In an outdoor fuse, a coil spring pushes a copper contact leaf down from a steel hood. When the fuseholder drops away, something must limit how far the leaf follows. That is this part's job.

1. The leaf is 1.6 mm thick with a 3 mm hole. Take its upper face, with the fuse shut, as datum.
2. The hood's top face is 30.9 mm above. It has a slot of 6.5 x 4.5 mm over the hole.
3. The leaf may drop 3 mm, and must then be held against about 48 N. It also lifts about 2 mm as the fuse is shut.
4. The spring surrounds the part and has a 19 mm bore.
5. When shut, the fuseholder's cap comes within 1.15 mm of the leaf's underside.
6. It goes in from above, stays outdoors and gets no service. 30,000 a year.

A headed pin fixed to the leaf and sliding in the hood's slot does this with one piece. It is cold headed from 304 stainless wire, which suits the quantity and needs no coating that sliding would wear off.

The shank is 4 mm, with 0.5 mm of play across the slot. It is 33.9 mm long: 30.9 mm to the hood's top plus the 3 mm of travel. The 6.5 mm head overlaps the slot by 1 mm on each long side, so it cannot pull through.

A 2.9 mm tail passes through the leaf and is riveted over below. The upset is 5 mm across but only 0.8 mm high, which leaves about 0.35 mm above the cap. The tail's 6.6 mm² carries 48 N at 7 MPa, so the standing load is no concern. The shoulder above the tail sets the length when it is riveted.

The model, in CadQuery:

```python
"""Guide pin."""

import cadquery as cq

INSERT_T = 8
INSERT_Z = 134
HOOD_T = 2
LEAF_DROP = 36
LEAF_T = 1.6
SEAT_DEPTH = 3.5
GUIDE_D, GUIDE_HEAD_D, GUIDE_HEAD_H, GUIDE_LIFT = 4, 6.5, 1.5, 3
GUIDE_TAIL_D = 2.9
GUIDE_UPSET_D = 5
GUIDE_UPSET_H = 0.8
HOOD_Z = INSERT_Z + INSERT_T / 2 + HOOD_T
LEAF_Z = HOOD_Z + LEAF_T / 2
SPRING_Z = LEAF_Z - LEAF_DROP + LEAF_T / 2
GUIDE_L = HOOD_Z + GUIDE_LIFT - SPRING_Z - SEAT_DEPTH

pin = (
    cq.Workplane("XY")
    .circle(GUIDE_D / 2)
    .extrude(GUIDE_L)
    .faces("<Z")
    .workplane()
    .circle(GUIDE_TAIL_D / 2)
    .extrude(LEAF_T)
    .faces(">Z")
    .workplane()
    .circle(GUIDE_HEAD_D / 2)
    .extrude(GUIDE_HEAD_H)
    .faces(">Z")
    .edges()
    .chamfer(GUIDE_HEAD_H / 2)
    .faces("<Z")
    .workplane()
    .circle(GUIDE_UPSET_D / 2)
    .extrude(GUIDE_UPSET_H)
)

result = pin
```
